Four of these hold the rear bearing plate of a small clockwork motor parallel to its middle plate, with 22 mm between the inner faces. Both plates are 1.52 mm thick and have reamed 4 mm holes at the four places; the pivots of the gear train run in the same plates, so the holes must line up again after every service. An M2.5 screw or stud comes through each plate and reaches up to 5.8 mm into the pillar. The largest tooth force in the train is 20 N. The nearest moving part, a wheel, passes 7.5 mm from one pillar's axis. We need 600 a year.

The pillar has to space the plates and also locate them. A plain post with a screw would leave the plates free to shift by the screw's clearance, and the pivots would bind. So each end has a 3.97 mm spigot for the reamed 4 mm hole, behind a square shoulder. The shoulders are 22 mm apart and set the bay.

The spigots are 1.3 mm long, less than the 1.52 mm plate, so the screw clamps the plate and not the spigot's end. The body is 5 mm in diameter, which leaves a 0.5 mm shoulder all round and stays 5 mm clear of the wheel.

Both ends are tapped M2.5 for 7 mm, more than the screws reach, and nearly 6 mm of solid bar remains between the drilled holes. Drawn free-cutting brass needs only turning and tapping, and 20 N is a light load for it.

The part in build123d (millimetres):

```python
"""Short pillar."""

from build123d import *

BAY = 22
PILLAR_D = 5
SPIGOT_SEAT = 4  # the pillars are shouldered into reamed holes, which keep the bearings of their plates in line
SPIGOT = (SPIGOT_SEAT - 0.03, 1.3)


def turned(profile):
    """A solid of revolution about z from its half section of (radius, z)."""
    with BuildPart() as part:
        with BuildSketch(Plane.XZ):
            Polygon(*profile, align=None)
        revolve(axis=Axis.Z)
    return part.part


def stepped(*lands, bore=0, edge=0.2):
    """The half section of a shaft or bush from its lands of (diameter, length), with both ends broken."""
    points, z = [], 0
    for d, length in lands:
        points += [(d / 2, z), (d / 2, z + length)]
        z += length
    first, last = lands[0][0] / 2, lands[-1][0] / 2
    return [(bore / 2, 0), (first - edge, 0), (first, edge), *points[1:-1], (last, z - edge), (last - edge, z), (bore / 2, z)]


def bored(at, way, d, depth, thread=0):
    """A drilled hole with its point; the first part is at the thread's diameter if it is tapped (diameter, depth)."""
    mouth = [(thread[0] / 2, 0), (thread[0] / 2, thread[1]), (d / 2, thread[1])] if thread else [(d / 2, 0)]
    return Location(Plane(at, z_dir=way)) * turned([(0, 0), *mouth, (d / 2, depth), (0, depth + 0.3 * d)])


TAP_DRILL = {2: 1.6, 2.5: 2.05, 3: 2.5, 4: 3.3}


def tapped(at, way, size, depth):
    return bored(at, way, TAP_DRILL[size], depth + 0.7 * size, (size, depth))


PILLAR_TAP = 7
SHORT_PILLAR = stepped(SPIGOT, (PILLAR_D, BAY), SPIGOT)
profile = SHORT_PILLAR
stud = False

with BuildPart() as part:
    add(turned(profile))
    add(tapped((0, 0, 0), (0, 0, 1), 2.5, PILLAR_TAP), mode=Mode.SUBTRACT)
    if not stud:
        add(tapped((0, 0, profile[-1][1]), (0, 0, -1), 2.5, PILLAR_TAP), mode=Mode.SUBTRACT)

result = part.part
```
